A robot's middle shelf carries electronics, holds eight sonars and locates the shell; 120 a year, indoors. In mm from the shell's middle and the shelf's underside, M4 joins it to lower columns (±158, ±58), upper posts (±150, ±95.5) with 50 N on one, and drivers (40/106, 25.5/110.5); boards needing air stand on M3 (-109/-27, ±27/±81) and M2.5 (17/75, -82.5/-33.5); leads pass 20 mm grommets (160, 0), (45, 7), (-155, ±20), and are tied there and at (-44, ±106). The shell is a 1 mm octagon, 422 x 292 with 51 mm corners: every face has a sonar, its board's back 15.1 in, on M2 screws 41 apart and 23 up, plug inward; 12 x 3 magnets sit 18 up at ±58 on ends, ±110 on sides; slots 11.8 wide at ±146.5 on sides and M3 at (±177, ±70) on ends locate it.

Everything on the rim stands upright at a set distance from the shell, so I fold it all from one 1.5 mm steel sheet. Laser cutting places the features together, with no separate brackets to line up.

Each of the eight sides has a flap 53 mm wide for its sonar, with a window for the plug and holes for 5 mm clinch standoffs. The flaps also stiffen the rim, which helps where the posts stand 37.5 mm outboard of the columns.

Tongues 20 mm wide rise 4 mm inside the shell's outer face, which is one skin and one magnet. Flat tabs, 11 mm wide, enter the side slots with 0.4 mm of play and end flush. At the ends, slots let the shell be set 1 mm forward or back.

Windows under boards and drivers pass air. A lug is folded up beside each grommet for tying the leads. The sheet is powder coated.

CAD program (CadQuery, mm):

```python
"""Intermediate chassis. An octagon with a flap for each ultrasonic module, tongues for the fairings' magnets, and tabs that locate the side fairings.
x and y run from the shell's middle, but z from the floor: the shelf's underside lies on z = 157."""

import math
import cadquery as cq

HALF_LENGTH, HALF_WIDTH, CORNER = 211, 146, 51  # the octagon of the walls
SKIN = 1
EDGE_BREAK, SHORT_EDGE = 0.2, 5  # the sheet's cut edges are brushed off so far, but for those up to 5 long and the small round holes
FRONT, FRONT_LEFT, LEFT, REAR_LEFT, REAR, REAR_RIGHT, RIGHT, FRONT_RIGHT = range(8)
SONAR_Z = 172
SONAR_FACE_IN = 1.5
TAB_X = 146.5
TAB_W = 11
HANGER_IN = 34
HANGER_Y = 70
HANGER_PLAY = 1
POST_X, POST_Y = 150, 95.5
PCB = 1.6
CLEAR = {2: 2.4, 3: 3.4, 4: 4.5, 5: 5.5}  # ISO 273 medium
CLINCH_HOLE = {3: 4.2, 4: 5.4, 5: 6.4, 6: 8.7}  # self-clinching nuts
STANDOFF_HOLE = 4.2  # self-clinching standoffs, M2 to M3: for sheet from 1, and 6 from an edge
UP = cq.Vector(0, 0, 1)
HANGERS = [(r * (HALF_LENGTH - HANGER_IN), s * HANGER_Y) for r in (-1, 1) for s in (-1, 1)]
POSTS = [(s * POST_X, t * POST_Y) for s in (-1, 1) for t in (-1, 1)]
SIDES = (-1, 1)  # right, left
COLUMN_X, COLUMN_Y = 158, 58
COLUMNS = [(s * COLUMN_X, t * COLUMN_Y) for s in (-1, 1) for t in (-1, 1)]
GROMMET_HOLE = 20
LUG_OUT, LUG_W, LUG_H, LUG_NECK, LUG_NOTCH = 18, 10, 13, 7, (6, 9)  # a lug is folded up beside each grommet, and the loom is tied to its neck
LUGS_AT = {"front": 90, "middle": 0, "rear left": 135, "rear right": 225}
STRIP_LEAD_D, STRIP_TIE_X, STRIP_TIE_Y, STRIP_TIE_SLOT = 4, -44, 106, (4, 2)  # the side strips' leads are tied up under the intermediate chassis, behind their sockets
SHELF_Z, SHELF_T = 157, 1.5
SHELF_TOP = SHELF_Z + SHELF_T
BEND = 2 * SHELF_T  # outer radius of the folds
SONAR_CAN = 12
SONAR_STANDOFF = 5
SONAR_PLUG_Z = -5
SONAR_SCREWS = [(s * 20.5, 8) for s in (-1, 1)]  # HC-SR04, by its upper holes
FLAP_IN, FLAP_W, FLAP_TOP = SONAR_FACE_IN + SONAR_CAN + PCB + SONAR_STANDOFF - SHELF_T, 53, 186
MAGNET_T = 3
TONGUE_W = 20
MAGNETS = {FRONT: 58, LEFT: 110, REAR: 58, RIGHT: 110}  # each side of a face's middle
GROMMETS = {"front": (160, 0), "middle": (45, 7), "rear left": (-155, 20), "rear right": (-155, -20)}
DRIVER_X, DRIVER_Y = {"right": 40, "left": 106}, 68  # both on the left, so that the computer has the right half to itself
DRIVER_SCREWS = 85
COMPUTER = cq.Plane((56, -58, SHELF_TOP), (0, -1, 0), (0, 0, 1))
COMPUTER_HOLES = [(s * 24.5, y) for s in (-1, 1) for y in (-39, 19)]  # Raspberry Pi: 58 x 49
BOARD_X = -68
BOARD_HOLES = [(s * 41, y) for s in (-1, 1) for y in (-81, -27, 27, 81)]
STRIP_TIES = [(STRIP_TIE_X, s * STRIP_TIE_Y) for s in SIDES]


def edges_of(face):
    return list(zip(face, face[1:] + face[:1]))


def corners(inset, z):
    length, width, cut = HALF_LENGTH - inset, HALF_WIDTH - inset, CORNER - inset * (2 - math.sqrt(2))
    half = [(length, cut - width), (length, width - cut), (length - cut, width), (cut - length, width)]
    return [cq.Vector(s * x, s * y, z) for s in (1, -1) for x, y in half]


def half_side(side, inset):
    a, b = edges_of(corners(inset, SHELF_Z))[side]
    return (b - a).Length / 2


def wall(side, inset, z):
    """The upright plane in the middle of a side, facing outward."""
    a, b = edges_of(corners(inset, z))[side]
    return cq.Plane((a + b) * 0.5, b - a, (b - a).cross(UP))


def bend(plane, width):
    """A quarter bend from the level sheet to an upright flange. plane: the side view, its x outward and its y up, from the sharp outer corner."""
    s = math.sqrt(0.5)
    return (
        cq.Workplane(plane)
        .moveTo(-BEND, 0)
        .threePointArc((-BEND + BEND * s, BEND - BEND * s), (0, BEND))
        .lineTo(-SHELF_T, BEND)
        .threePointArc((-BEND + SHELF_T * s, BEND - SHELF_T * s), (-BEND, SHELF_T))
        .close()
        .extrude(width)
    )


def flap(side, middle, width, inset, ends=None):
    """An upright flange with its bend. ends: those of the bend, if it isn't as wide as the flange."""
    face, rise = wall(side, inset, SHELF_Z), FLAP_TOP - SHELF_Z
    start, end = ends or (middle - width / 2, middle + width / 2)
    side_view = cq.Plane(face.toWorldCoords((end, 0, 0)), face.zDir, face.xDir * -1)
    upright = cq.Workplane(face).center(middle, (BEND + rise) / 2).rect(width, rise - BEND).extrude(-SHELF_T)
    return upright.union(bend(side_view, end - start))


def holes(plane, spots, diameter):
    """Round holes from a plane into the sheet behind it."""
    return cq.Workplane(plane).pushPoints(spots).circle(diameter / 2).extrude(-SHELF_T)


def windows(plane, spots, length, width, radius):
    """Rounded windows from a plane into the sheet behind it."""
    return (
        cq.Workplane(plane)
        .pushPoints(spots)
        .rect(length, width)
        .extrude(-SHELF_T)
        .edges(cq.selectors.ParallelDirSelector(plane.zDir))
        .fillet(radius)
    )


def tie_lug(thickness):
    """A lug with a neck, and the window that lets the brake's die through. Drawn from a grommet's middle on the sheet's upper face, x toward the lug."""
    root = LUG_OUT - 3 * thickness
    window = cq.Workplane(origin=(root + thickness / 2, 0, -thickness)).box(
        LUG_H + 4.5 * thickness, LUG_W + 2 * thickness, thickness, centered=(False, True, False)
    )
    half = [(LUG_W, thickness), (LUG_W, LUG_NOTCH[0]), (LUG_NECK, LUG_NOTCH[0]), (LUG_NECK, LUG_NOTCH[1]), (LUG_W, LUG_NOTCH[1]), (LUG_W, LUG_H)]
    lug = (
        cq.Workplane("YZ", origin=(LUG_OUT - thickness, 0, 0))
        .polyline([(s * w / 2, z) for s in SIDES for w, z in half[::-s]])
        .close()
        .extrude(thickness)
        .union(bend(cq.Plane((LUG_OUT, LUG_W / 2, -thickness), (1, 0, 0), (0, -1, 0)), LUG_W))
        .union(cq.Workplane(origin=(root, 0, -thickness)).box(thickness, LUG_W, thickness, centered=(False, True, False)))
    )
    return window, lug


def break_edges(sheet, thickness):
    """Chamfers the outline and the windows of a folded sheet on both sides, from bend to bend. The holes for screws and clinch parts keep their full depth."""
    body, chamfers = sheet.val(), []
    for flat in body.Faces():
        if flat.geomType() != "PLANE" or flat.Area() <= thickness * flat.outerWire().Length():
            continue
        up = flat.normalAt()
        for edge in flat.Edges():
            if edge.IsClosed():
                if round(2 * edge.radius(), 1) <= max(CLINCH_HOLE.values()):
                    continue
            elif edge.Length() <= SHORT_EDGE:
                continue
            corner = edge.positionAt(0)
            out = next(f for f in edge.ancestors(body, "Face").Faces() if not f.isSame(flat)).normalAt(corner)
            if abs(out.dot(up)) >= 0.01:
                continue
            section = cq.Wire.makePolygon([corner, corner - up * EDGE_BREAK, corner - out * EDGE_BREAK], close=True)
            if edge.geomType() == "LINE":
                chamfers.append(cq.Solid.extrudeLinear(section, [], edge.positionAt(1) - corner))
            else:
                middle = edge.arcCenter()
                axis = (corner - middle).cross(edge.positionAt(0.25) - middle).normalized()
                angle = math.degrees(edge.Length() / edge.radius())
                chamfers.append(cq.Solid.revolve(section, [], angle, middle, middle + axis))
    return cq.Workplane(obj=body.cut(*chamfers).clean())


LOOMS = [cq.Location((*GROMMETS[name], SHELF_TOP), (0, 0, 1), way) for name, way in LUGS_AT.items()]

# the level sheet, up to the bends
tongue_in = SKIN + MAGNET_T
short = half_side(LEFT, FLAP_IN) - TAB_X - TAB_W / 2
outline = []
for side, m in MAGNETS.items():
    half = [
        (m - TONGUE_W / 2, FLAP_IN + BEND),
        (m - TONGUE_W / 2, tongue_in + BEND),
        (m + TONGUE_W / 2, tongue_in + BEND),
        (m + TONGUE_W / 2, FLAP_IN),
    ]
    if side in (LEFT, RIGHT):  # a tab's outer flank runs into the corner's edge
        half += [
            (TAB_X - TAB_W / 2, FLAP_IN),
            (TAB_X - TAB_W / 2, 0),
            (TAB_X + TAB_W / 2, 0),
            (TAB_X + TAB_W / 2, FLAP_IN - short + BEND * math.sqrt(2)),
        ]
    else:
        half.append((half_side(side, FLAP_IN) - BEND * math.sqrt(2), FLAP_IN))
    face = wall(side, 0, SHELF_Z)
    steps = [(-along, inset) for along, inset in half[::-1]] + half
    outline += [face.toWorldCoords((along, 0, -inset)) for along, inset in steps]
shelf = cq.Workplane(origin=(0, 0, SHELF_Z)).polyline([(p.x, p.y) for p in outline]).close().extrude(SHELF_T)

# flaps and tongues
reach = min(FLAP_W / 2, half_side(FRONT_LEFT, FLAP_IN) + short * math.sqrt(2) - BEND)  # a corner's bend ends at the tab's flank
for side in range(8):
    if side in MAGNETS:
        shelf = shelf.union(flap(side, 0, FLAP_W, FLAP_IN))
        for s in (-1, 1):
            shelf = shelf.union(flap(side, s * MAGNETS[side], TONGUE_W, tongue_in))
    else:
        ends = (-FLAP_W / 2, reach) if side in (FRONT_LEFT, REAR_RIGHT) else (-reach, FLAP_W / 2)
        shelf = shelf.union(flap(side, 0, FLAP_W, FLAP_IN, ends))

for side in range(8):
    face = wall(side, FLAP_IN, SONAR_Z)
    shelf = shelf.cut(holes(face, SONAR_SCREWS, STANDOFF_HOLE))
    shelf = shelf.cut(windows(face, [(0, SONAR_PLUG_Z + 3)], 20, 13, 2))  # the module's plug passes through

top = cq.Plane((0, 0, SHELF_TOP), (1, 0, 0), (0, 0, 1))
shelf = shelf.cut(holes(top, COLUMNS + POSTS, CLEAR[4]))
shelf = shelf.cut(holes(top, list(GROMMETS.values()), GROMMET_HOLE))

window, lug = tie_lug(SHELF_T)
for loom in LOOMS:
    shelf = shelf.cut(cq.Workplane(obj=window.val().moved(loom)))
    shelf = shelf.union(cq.Workplane(obj=lug.val().moved(loom)))

driver_holes = [(x, DRIVER_Y + s * DRIVER_SCREWS / 2) for x in DRIVER_X.values() for s in SIDES]
tie_slots = [(x, y + s * (STRIP_LEAD_D + STRIP_TIE_SLOT[1]) / 2) for x, y in STRIP_TIES for s in (-1, 1)]
shelf = (
    shelf.cut(holes(top, driver_holes, CLINCH_HOLE[4]))
    .cut(holes(top, [(BOARD_X + x, y) for x, y in BOARD_HOLES], STANDOFF_HOLE))
    .cut(holes(COMPUTER, COMPUTER_HOLES, STANDOFF_HOLE))
    .cut(cq.Workplane(top).pushPoints(HANGERS).slot2D(2 * HANGER_PLAY + CLEAR[3], CLEAR[3]).extrude(-SHELF_T))
    .cut(cq.Workplane(top).pushPoints(tie_slots).rect(*STRIP_TIE_SLOT).extrude(-SHELF_T))
    .cut(windows(top, [(BOARD_X, y) for y in (-68, 0, 68)], 66, 56, 8))  # air for the boards and drivers
    .cut(windows(COMPUTER, [(0, -10)], 34, 70, 8))
    .cut(windows(top, [(x, DRIVER_Y) for x in DRIVER_X.values()], 38, 60, 8))
)

result = break_edges(shelf, SHELF_T)
```
